- Carries a depth camera of 0.24 kg at the front of an indoor robot. Its angle is set by hand and must then stay.
- The camera sits on a cradle bar, 50 mm long and 12 × 10 mm in section, with an M4 thread in each end.
- Datum: the deck's top, under the bar's middle; x along the bar, y forward.
- The bar's axis lies at z = 9.6, and it is normally tilted by 15°.
- The 3 mm deck has 3.4 mm holes at y = 9, x = ±11 and ±18.5, for M3 screws with 5.6 mm heads, 2.4 mm high.
- The deck ends at y = 22; a scanner begins at y = −56.
- 300 a year.

Friction can hold the angle if something squeezes the bar's ends. Two thin ears do that: the M4 pivot screws draw them against the bar. So the foot is a small U, laser-cut from 2 mm 5052-H32, with both ears bent up 50 mm apart and then anodised black.

The ears are 9 mm wide and rounded about their 4.5 mm holes. At 15° the bar's lowest corner is 6.4 mm under its axis, which leaves 1.2 mm above the foot's flat. A bar with square ends does not clear the bends, though: 2 mm in radius inside, they rise to z = 4 at the ears, and the corner, at z = 3.2, cuts 0.16 mm into them. So I ask the bar's designer for a 2 mm chamfer along the lower edge of each end; with it, the bar clears the bends up to nearly 30°.

The deck's holes lie in front of the bar, so the base widens into a web that runs forward to y = 14. The screw heads there stay just outside the circle that the bar's corners sweep. The web is 45 mm wide and stops 0.5 mm short of the bends, so it stays flat when the ears are folded.

The model, in FreeCAD:

```python
"""Camera foot."""

import FreeCAD as App
import Part
from FreeCAD import Vector

CLEAR = {3: 3.4, 4: 4.5, 5: 5.5, 6: 6.6}
PLATE_Z, PLATE_T = 43, 6  # height above the ground, and thickness, of the plate on which the deck's posts stand
FLOOR = PLATE_Z + PLATE_T
POST_H = 102
DECK_Z, DECK_T = FLOOR + POST_H, 3
TOP = DECK_Z + DECK_T
CAMERA_AT, CAMERA_TILT, CAMERA = (0, 609, 185.5), 15, (165, 34, 30)
CRADLE = (50, 12, 10)
CRADLE_BACK = 10
FOOT_T, FOOT_EAR, FOOT_WEB, FOOT_SCREWS = 2, 9, (45, -6, 14), [(x, 9) for x in (-18.5, -11, 11, 18.5)]


def fillet_bends(block, radius):
    """Round the two bottom edges of a block that run along y."""
    box = block.BoundBox
    edges = [
        e for e in block.Edges
        if abs(e.CenterOfMass.z - box.ZMin) < 0.01 and abs(e.CenterOfMass.x) > box.XMax - 0.01
    ]
    return block.makeFillet(radius, edges)


CAMERA_PLACE = App.Placement(Vector(*CAMERA_AT), App.Rotation(Vector(1, 0, 0), CAMERA_TILT))
CRADLE_AT = CAMERA_PLACE.multVec(Vector(0, -CRADLE_BACK, -(CAMERA[2] + CRADLE[2]) / 2))
FOOT_RISE = CRADLE_AT.z - TOP

# round ears with their holes
half = CRADLE[0] / 2 + FOOT_T
r = FOOT_EAR / 2
a, b = Vector(-half, -r, 0), Vector(-half, r, 0)
c, d = Vector(-half, r, FOOT_RISE), Vector(-half, -r, FOOT_RISE)
outline = Part.Wire([
    Part.LineSegment(a, b).toShape(),
    Part.LineSegment(b, c).toShape(),
    Part.Arc(c, Vector(-half, 0, FOOT_RISE + r), d).toShape(),
    Part.LineSegment(d, a).toShape(),
])
foot = fillet_bends(Part.Face(outline).extrude(Vector(2 * half, 0, 0)), 2 * FOOT_T)
inside = Part.makeBox(CRADLE[0], 2 * FOOT_EAR, FOOT_RISE + FOOT_EAR, Vector(-CRADLE[0] / 2, -FOOT_EAR, FOOT_T))
foot = foot.cut(fillet_bends(inside, FOOT_T))
foot = foot.cut(Part.makeCylinder(CLEAR[4] / 2, 2 * CRADLE[0], Vector(-CRADLE[0], 0, FOOT_RISE), Vector(1, 0, 0)))

# web
web = Part.makeBox(FOOT_WEB[0], FOOT_WEB[2] - FOOT_WEB[1], FOOT_T, Vector(-FOOT_WEB[0] / 2, FOOT_WEB[1], 0))
web = web.makeFillet(1, [e for e in web.Edges if abs(e.CenterOfMass.z - FOOT_T / 2) < 0.01])
foot = foot.fuse(web).removeSplitter()

# screw holes
for x, y in FOOT_SCREWS:
    foot = foot.cut(Part.makeCylinder(CLEAR[3] / 2, 3 * FOOT_T, Vector(x, y, -FOOT_T)))

result = foot
Part.show(result)
```
